- Closes a window of 176 × 92 mm in a robot's base and holds its two cable sockets. Datum: the window's centre, x along its length.
- Base: six M6 threads at x = 0 and ±103, y = ±58, under a rubber gasket of 230 × 140.
- Motor socket at (36, 0): barrel 62, flange 69.9 square and 4 thick, four M4 × 8 screws on a 55.6 square.
- Signal socket at (−40, 0): barrel 48, flange 57.2 square and 4 thick, four M4 × 8 screws on a 44.5 square.
- Nuts can't be held behind the plate once the cables are in.
- Plugs are screwed on and off by hand.
- Dusty indoor air; 400 a year.

Everything here is a hole in a flat plate, so it is laser-cut from DC01 sheet, and a change of socket costs only a new cutting file. Paint protects it.

The outline follows the gasket, 230 × 140 with corners of 12. The sockets' holes are 63 and 49, 1 mm over their barrels, which leaves a 20 mm web between them.

Thickness comes from the M4 screws. As nuts can't be held, the plate itself is tapped. The screws reach 4 mm past the socket's flange, and 4.76 mm sheet gives them 5.7 turns of thread. A 3 mm sheet would give 4.3. The thicker sheet also spreads the six screws' force over the gasket.

CAD program (CadQuery, mm):

```python
"""Connector plate."""

import cadquery as cq

COVER = (230, 140)
CONNECTOR_T = 4.76
CLEARANCE = {4: 4.5, 5: 5.5, 6: 6.6, 8: 9, 10: 11, 12: 13.5, 16: 17.5, 20: 22}

COVER_SCREWS = [(x * (COVER[0] / 2 - 12), y * (COVER[1] / 2 - 12)) for x in (-1, 0, 1) for y in (-1, 1)]
SOCKETS = [((36, 0), 55.6, 62), ((-40, 0), 44.5, 48)]  # at, pitch, barrel: MIL-DTL-5015, shells 40 and 32

piece = (
    cq.Workplane("XY")
    .box(*COVER, CONNECTOR_T, centered=(True, True, False))
    .edges("|Z")
    .fillet(12)
    .faces(">Z")
    .workplane(origin=(0, 0, CONNECTOR_T))
    .pushPoints(COVER_SCREWS)
    .hole(CLEARANCE[6])
)

for at, pitch, barrel in SOCKETS:
    piece = (
        piece.faces(">Z")
        .workplane(origin=(*at, CONNECTOR_T))
        .hole(barrel + 1)
        .rarray(pitch, pitch, 2, 2)
        .hole(4)  # M4, tapped through
    )

result = piece
```
